- Body of a gimbal's direct-drive joint; three per drone, 180 a year. Datum: the face that meets the link, z into the motor, mm.
- Link: a plate 2 to 6 thick with a 25 bore and four M3 clearance holes on a 38 circle. Screws reach up to 8 past the face.
- Shaft: 12 across at two 12 x 21 x 5 bearings, which occupy z −4.5 to 0.5 and 8.5 to 13.5. In front of them it is 14.5 across, with a flange from z −7.
- Stator: 38 across, z 16 to 31, glued in; its windings, 35 across, stand out 2 at each end. The air gap to the rotor is 0.5.
- Rear cap: seats at z 38 with a 38 spigot 1.5 long; four M2 screws on a 42 circle, 5 deep.
- Motor lead leaves sideways at z 33.5 in a 6 mm sleeve.
- Worst load: about 1,200 N radially on a bearing. Light rain.

The 0.5 air gap governs this piece: bearings and stator must share one axis. So the bore steps outward toward the rear, 21.02 for the bearings, 36 round the windings, 38.05 for stator and glue, and one chucking cuts all of it. It is turned from 6061-T6.

The front bearing sits inside a nose, 24.97 across and 6 long. The nose centres the housing in the link, and it puts most of the bearing in front of the mounting face, which shortens the drive. Its wall round the bearing is 2 mm.

A step to 18.5 stops the outer ring. In front of it a 1 mm lip closes the nose to a 15 bore, and with the 14.5 shaft leaves a 0.25 gap that keeps most water out without rubbing.

The body is 46 across, which leaves a 4 mm rim round the stator for the M2 threads. The M3 threads are 9 deep and end, drill included, 2.5 short of the first step. The lead's side hole lies between the screws.

CAD program (FreeCAD, mm):

```python
"""Drive housing."""

import math

import FreeCAD as App
import Part
from FreeCAD import Vector

DRIVE_D = 46
DRIVE_L = 38
DRIVE_PCD = 38
CAP_PCD = 42
BEARING_D = 21
BEARING_W = 5
BEARING_Z = -4.5
BEARING_SPAN = 13
NOSE_D, NOSE_L, LIP_BORE, LIP_T, LIP_D = 25, 6, 15, 1, 18.5  # the nose is the pilot in the link, and a labyrinth with the shaft
STATOR_D = 38
STATOR_Z = 16
LEAD_Z = 33.5
LEAD_D = 6
SEAT_END = BEARING_Z + BEARING_SPAN + BEARING_W
UP, DOWN = Vector(0, 0, 1), Vector(0, 0, -1)
PITCHES = {2: 0.4, 2.5: 0.45, 3: 0.5, 4: 0.7, 5: 0.8}


def tapped(size, at, way, thread):
    """A blind thread is drilled four pitches deeper than it is tapped."""
    pitch = PITCHES[size]
    return [Part.makeCylinder(size / 2, thread, at, way),
            Part.makeCylinder((size - pitch) / 2, thread + 4 * pitch, at, way)]


def four_on(circle, z):
    angles = [math.radians(45 + 90 * k) for k in range(4)]
    return [Vector(circle / 2 * math.cos(a), circle / 2 * math.sin(a), z) for a in angles]


def lathe(profile):
    """Revolves (diameter, z) points about z."""
    points = [Vector(d / 2, 0, z) for d, z in profile]
    face = Part.Face(Part.makePolygon(points + points[:1]))
    return face.revolve(Vector(0, 0, 0), Vector(0, 0, 1), 360)


GLUE = 0.05
NOSE_FIT, SEAT_D = NOSE_D - 0.03, BEARING_D + 0.02
NOSE = [(NOSE_FIT - 1, -NOSE_L), (NOSE_FIT, 0.5 - NOSE_L), (NOSE_FIT, 0)]
HOUSING_OUTSIDE = [*NOSE, (DRIVE_D - 1, 0), (DRIVE_D, 0.5), (DRIVE_D, DRIVE_L)]
STATOR_SEAT = [(STATOR_D + GLUE + 0.6, DRIVE_L), (STATOR_D + GLUE, DRIVE_L - 0.3), (STATOR_D + GLUE, STATOR_Z), (STATOR_D - 2, STATOR_Z), (STATOR_D - 2, SEAT_END)]
BEARING_SEAT = [(SEAT_D + 0.6, SEAT_END), (SEAT_D, SEAT_END - 0.3), (SEAT_D, BEARING_Z), (LIP_D, BEARING_Z), (LIP_D, LIP_T - NOSE_L), (LIP_BORE, LIP_T - NOSE_L), (LIP_BORE, -NOSE_L)]
profile = HOUSING_OUTSIDE + STATOR_SEAT + BEARING_SEAT

holes = []
for at in four_on(DRIVE_PCD, 0):
    holes += tapped(3, at, UP, 9)
for at in four_on(CAP_PCD, DRIVE_L):
    holes += tapped(2, at, DOWN, 6)
holes.append(Part.makeCylinder(LEAD_D / 2, 5, Vector(DRIVE_D / 2, 0, LEAD_Z), Vector(-1, 0, 0)))

part = lathe(profile)
for hole in holes:
    part = part.cut(hole)

result = part
Part.show(result)
```
